Job: hold a gearmotor up against the underside of a robot's circuit board. One design serves left and right, 20,000 a year.

Datum: the board's underside, midway between two 2.2 mm screw holes at y = ±9.2. x runs out toward the wheel, and the board ends at x = 4.3. Two 2 mm locating holes lie at x = −4.3, y = ±9.2. The board is 1.6 mm thick. Thread-forming 2 × 8 mm screws come from above. A battery cover hangs under the same board, inboard of x = −6.9 and beyond y = −7 on the left motor or y = 7 on the right, with its corner rounded to 3.5 mm.

The motor's axis runs along x, 5 mm below the board. Its can is 12 mm wide with flats 10 mm apart, from x = −9.2 to 4.8. There the 12 × 10 mm gearbox begins with a 0.8 mm plate. Behind the plate turns a 5.1 mm gear, centred 2.9 mm sideways and 2.0 mm toward either flat from the axis.

The wheel, at x = 19.3, can push up with 25 N. It is pressed on and pulled off along x.

The 25 N at the wheel tips the motor about the board's edge. The screws, 4.3 mm inside that edge, must hold 25 × 15 / 4.3 = 87 N, or 44 N each. Each therefore gets a 4.8 mm boss, 7 mm deep, with a 1.6 mm pilot that the screw threads for itself.

The piece is a saddle moulded in ABS, with 1.5 mm walls and a seat 0.1 mm clear of the can. Four crush ribs on its floor stand 0.2 mm into the can's place and press it on the board, so tolerances don't leave it loose. Two 1.85 mm pegs locate the saddle.

Along x, the saddle's end meets the gearbox plate's corners when a wheel is pressed on. When it is pulled off, a hook behind the plate holds. The hook is only 2.4 mm wide and enters the gearbox by 0.6 mm, which leaves about 0.4 mm to the gear.

The model, in build123d:

```python
"""Motor clamp. Origin on the board's underside between the two screws; x runs out toward the wheel."""

import math
from build123d import *

UP = (Align.CENTER, Align.CENTER, Align.MIN)
DOWN = (Align.CENTER, Align.CENTER, Align.MAX)
CUT = Mode.SUBTRACT
DRAFT = 1
RIB_DRAFT = 0.6  # on the seat and the saddle's outer walls
MOTOR_X, MOTOR_W, MOTOR_H = 46.5, 12, 10
GEARBOX_L = 9
PLATE_T = 0.8
CLAMP_X, CLAMP_PITCH = 32.7, 18.4
CLAMP_PLAY, CLAMP_NIP = 0.1, 0.2  # the seat clears the can all round, and four crush ribs press it on the board
CLAMP_IN, CLAMP_OUT = -7.7, MOTOR_X - GEARBOX_L - CLAMP_PLAY - CLAMP_X  # its ends, from the screws
CLAMP_WALL, CLAMP_RIB_L, CLAMP_RIB_PITCH = 1.5, 1.2, 5.6
EAR_D, EAR_T, CLAMP_PEG_X = 7, 1.5, -4.3
HOOK_W, HOOK_L, HOOK_H, TONGUE_W = 2.4, 1.2, 0.7, 6
M2_HOLE = 2.2  # clearance for M2
BOSS_D = 4.8
BOSS_L = 7
PILOT_D = 1.6
PEG_HOLE, PEG_PLAY, PEG_H = 2, 0.15, 1.3  # pegs locate the mouldings in the board


def channel_sketch(x):
    """The clamp's seat for an N20 can, open toward the board at z = 0."""
    half, axis, depth = MOTOR_W / 2 + CLAMP_PLAY, -MOTOR_H / 2, MOTOR_H + CLAMP_PLAY
    flare = -axis * math.tan(math.radians(RIB_DRAFT))
    foot = math.sqrt(half**2 - (depth + axis) ** 2)
    with BuildSketch(Plane.YZ.offset(x)) as channel:
        with BuildLine():
            Polyline((half, axis), (half + flare, -0.3), (half + flare + 0.3, 0), (0, 0), (0, -depth), (foot, -depth))
            RadiusArc((foot, -depth), (half, axis), -half)
        make_face()
        mirror(about=Plane.YZ)
    return channel.sketch


def peg_shape():
    """A peg with a lead-in; it stands on z = 0 and ends inside the board."""
    with BuildPart() as peg:
        Cylinder((PEG_HOLE - PEG_PLAY) / 2, PEG_H, align=UP)
        chamfer(peg.edges().group_by(Axis.Z)[-1], 0.3)
    return peg.part


def pilot_shape(length):
    """The cored hole for a thread-forming screw, down from z = 0, with a lead-in."""
    with BuildPart() as pilot:
        Cylinder(PILOT_D / 2, length, align=DOWN)
        Cone(PILOT_D / 2, M2_HOLE / 2, 0.6, align=DOWN)
    return pilot.part


length, floor = CLAMP_OUT - CLAMP_IN, -MOTOR_H - CLAMP_PLAY
peg, pilot = peg_shape(), pilot_shape(BOSS_L)
with BuildPart() as clamp:
    with BuildSketch():
        with Locations((CLAMP_IN + length / 2, 0)):
            Rectangle(length, MOTOR_W + 2 * CLAMP_WALL + 0.4)
    extrude(amount=floor - CLAMP_WALL, taper=RIB_DRAFT)
    fillet(clamp.edges().filter_by(Axis.X).group_by(Axis.Z)[0], 4)
    # ears, each with a screw boss below and a peg above
    ear_in = CLAMP_PEG_X - PEG_HOLE + 0.2
    with BuildSketch():
        with Locations(((ear_in + EAR_D / 2) / 2, 0)):
            RectangleRounded(EAR_D / 2 - ear_in, CLAMP_PITCH + EAR_D, 2.5)
    extrude(amount=-EAR_T, taper=DRAFT)
    with BuildSketch():
        SlotCenterToCenter(CLAMP_PITCH, BOSS_D, rotation=90)
    extrude(amount=-BOSS_L, taper=DRAFT)
    with Locations((CLAMP_PEG_X, 0)), GridLocations(0, CLAMP_PITCH, 1, 2):
        add(peg)
    extrude(channel_sketch(CLAMP_IN - 1), length + 2, dir=(1, 0, 0), mode=CUT)
    with BuildSketch(*[Plane.YZ.offset(x) for x in (CLAMP_IN + 1, CLAMP_OUT - 1 - CLAMP_RIB_L)]):
        with Locations((0, floor)), GridLocations(CLAMP_RIB_PITCH, 0, 2, 1):
            RegularPolygon(CLAMP_PLAY + CLAMP_NIP, 4)
    extrude(amount=CLAMP_RIB_L)
    # a tongue hooks behind the gearbox's rear plate
    hook = CLAMP_OUT + PLATE_T + 3 * CLAMP_PLAY
    with Locations((0, 0, floor)):
        Box(hook + HOOK_L, TONGUE_W, CLAMP_WALL, align=(Align.MIN, Align.CENTER, Align.MAX))
    with Locations((hook, 0, floor)):
        Box(HOOK_L, HOOK_W, HOOK_H, align=(Align.MIN, Align.CENTER, Align.MIN))
    with GridLocations(0, CLAMP_PITCH, 1, 2):
        add(pilot, mode=CUT)

result = clamp.part
```
